When the chuck of a hand brace is backed off, its two jaws must open by themselves, and their heels must stay together as a pair. Measured from the point on the axis where the heels meet, each jaw has a 3.6 mm eye through its heel at 6.7 mm, a groove 1.6 mm wide up its back, and a pocket under its nose that ends at about 53 mm; the groove's floor is 3.7 mm from the jaw's face at the eye and 4.85 mm at the nose. Each jaw leans out by 0 to 6.4 degrees, and a thick bit pushes each heel out by up to 4.8 mm, inside a threaded shell that leaves 11.4 mm of radius. Parts are oiled, and 10,000 springs a year are needed.

One bent wire can do both jobs. I make a U from 1.2 mm spring steel: the crossbar passes through both eyes and ties the heels, and the two legs lie in the grooves with their tips tucked into the nose pockets. The wire has 0.4 mm of room in the groove.

The crossbar puts the legs 9.2 mm each side of the axis. That lets the heels move out 4.8 mm before the groove floors, then at 8.5 mm, reach the wire at 8.6 mm. The wire's outside is at 9.8 mm, clear of the shell. The corners have a 2.5 mm bend radius, about twice the wire.

As fitted, the legs lean in to about 8 mm at the tips. They are bent 10 degrees wider than that, which I estimate gives some 3 N at each nose, to be tried with oiled jaws.

CAD program (CadQuery, mm):

```python
"""Jaw spring."""

import cadquery as cq
from math import atan2, cos, degrees, radians, sin, tan

JAW_OPEN = 3
WIRE_D = 1.2
WIRE_BEND_R = 2.5
WIRE_HALF_W = 9.2
WIRE_Z = 6.4
WIRE_TIP = (5.3, 52.5)


def polar(r, angle, about=(0, 0)):
    return about[0] + r * cos(radians(angle)), about[1] + r * sin(radians(angle))


LEG_END = polar(WIRE_TIP[0], -JAW_OPEN, polar(WIRE_TIP[1], 90 - JAW_OPEN))

# Each bend starts and ends this far from the corner of the wire's centre line
LEG_ANGLE = degrees(atan2(LEG_END[1] - WIRE_Z, LEG_END[0] - WIRE_HALF_W))
SETBACK = WIRE_BEND_R / tan(radians(180 - LEG_ANGLE) / 2)
BEND_X = WIRE_HALF_W - SETBACK
BEND_TOP = polar(SETBACK, LEG_ANGLE, (WIRE_HALF_W, WIRE_Z))

wire = (
    cq.Workplane("XZ")
    .moveTo(-LEG_END[0], LEG_END[1])
    .lineTo(-BEND_TOP[0], BEND_TOP[1])
    .tangentArcPoint((-BEND_X, WIRE_Z), relative=False)
    .lineTo(BEND_X, WIRE_Z)
    .tangentArcPoint(BEND_TOP, relative=False)
    .lineTo(*LEG_END)
)

wire_start = cq.Plane(
    origin=(-LEG_END[0], 0, LEG_END[1]),
    xDir=(0, 1, 0),
    normal=(LEG_END[0] - WIRE_HALF_W, 0, WIRE_Z - LEG_END[1]),
)
spring = cq.Workplane(wire_start).circle(WIRE_D / 2).sweep(wire)

result = spring
```
